- Joins a backing plate to a post. The plate carries a pad that stops a sliding cattle door from being shoved rearward at its lower outer corner.
- Datum: the post's front outer edge. The post is a tube 76.2 mm square, with a 4.76 mm wall and corners rounded to 9.5 mm, and its outer side is free for welding. A lift cylinder, hung there later, comes within 16 mm of that side.
- Backing plate: upright, 247 mm high, its rear face 51.4 mm ahead of the datum. It reaches from 10 inboard to 189 outboard.
- Load: 4,400 N rearward, centred 78 mm outboard of the post's outer side.
- Hosed down daily; coated after welding.
- Make 40 a year.

The shove is outboard of the post, so the arm is bent sideways as well as pressed. I lay one upright plate flat on the post's outer side and let its front edge meet the backing plate squarely. Both joints are then plain fillet welds that a welder can reach, but for the seam along the post's rounded front corner: that groove is filled with weld, since the load pulls the arm away from the post there, and to keep wash water from getting behind the arm.

In 9.53 mm S235 the load sits 73 mm from the arm's middle, which makes 321 N m. Where the arm leaves the post it is about 180 mm high: 180 x 9.53² / 6 = 2,720 mm³, so 118 MPa. That is half of yield. A short, low arm would not do, since the height is what resists this bend.

The front edge is 200 mm high to spread the load over the backing plate. It tapers to 160 mm at the rear, and 53 mm of it overlaps the post, 44 mm of that on the flat. Its outer face clears the lift cylinder by 6 mm. It has no holes, so laser cutting finishes it.

The model, in FreeCAD:

```python
"""Backing arm. x runs rearward from the backing plate's rear face, 51.4 ahead of the datum; y runs up from mid-height, z outward from the middle of the thickness."""

import FreeCAD as App
import Part
from FreeCAD import Vector

T10 = 9.53
T19 = 19.05
MID = 50.8
FRONT_Y = 200
DOOR_BACK = T19 + T10
BACKING_Y = DOOR_BACK + MID + 2.5

rear = FRONT_Y + 15 - BACKING_Y - T19 - T10
corners = [(0, -100), (rear, -80), (rear, 80), (0, 100)]
points = [Vector(x, y, -T10 / 2) for x, y in corners]
arm = Part.Face(Part.makePolygon(points + points[:1])).extrude(Vector(0, 0, T10))

# round the two rear corners, along the thickness
rear_corners = [e for e in arm.Edges if abs(e.CenterOfMass.x - rear) < 0.01 and abs(e.CenterOfMass.z) < 0.01]
arm = arm.makeFillet(10, rear_corners)

result = arm
Part.show(result)
```
